- Carries heat from a motor driver's power parts to a rail in its metal cover.
- Datum: centre of the board and its top face.
- Heat sources: eight MOSFETs in a row 32 mm long at Y −8, tops at 0.8 mm; two current shunts at X ±8, 6.4 mm long in Y and centred at Y −1.3, tops at 0.7 mm.
- The rail's face lies at 3.05 mm and is 3.4 mm wide. It follows the row and reaches over both shunts.
- The parts carry up to 50 V and the cover is metal, so the path must insulate.
- Heights vary with soldering and casting; the board must not be strained.
- The cover comes off for service. 30,000 a year.

The gap is 2.25 mm over the MOSFETs and 2.35 mm over the shunts, and it varies from unit to unit. A soft sheet takes that up; a hard one would load the solder joints. I use filled silicone, which also insulates, 3 mm thick. It is squeezed by 0.75 mm on the MOSFETs and 0.65 mm on the shunts, about a quarter of its thickness.

At 3 W/m K, 2.25 mm over the rail's 164 mm² gives 4.6 K/W at best; the parts' smaller tops make it somewhat worse.

The outline is one strip, 32 × 4 mm, with a finger over each shunt. It is 0.3 mm wider than the rail on each long side, so a slightly crooked pad still covers it. Corners have 0.5 mm radii for the cutting die. One face is adhesive, so the pad stays on the cover when that comes off.

The part in FreeCAD (millimetres):

```python
"""Thermal pad, drawn unsqueezed. Z = 0 is its underside, which lies 0.05 mm above the board's top face when the upper face is on the rail; X and Y are the board's."""

import FreeCAD as App
import Part
from FreeCAD import Vector

FET_Y = -8
FET_PITCH = 4
SHUNT_X = 2 * FET_PITCH
SHUNT_Y = -1.3
SHUNT_L = 6.4
PAD_L = 32
PAD_W = 4
PAD_T = 3
PAD_R = 0.5


def cooled_strip(width, radius, thickness):
    """Covers the row of MOSFETs, with a finger over each shunt."""
    strip = Part.makeBox(PAD_L, width, thickness, Vector(-PAD_L / 2, FET_Y - width / 2, 0))
    fingers = [
        Part.makeBox(width, SHUNT_Y + SHUNT_L / 2 - FET_Y, thickness, Vector(x - width / 2, FET_Y, 0))
        for x in (SHUNT_X, -SHUNT_X)
    ]
    strip = strip.multiFuse(fingers).removeSplitter()
    upright = [e for e in strip.Edges if e.BoundBox.ZLength > thickness / 2]
    return strip.makeFillet(radius, upright)


pad = cooled_strip(PAD_W, PAD_R, PAD_T)

result = pad
Part.show(result)
```
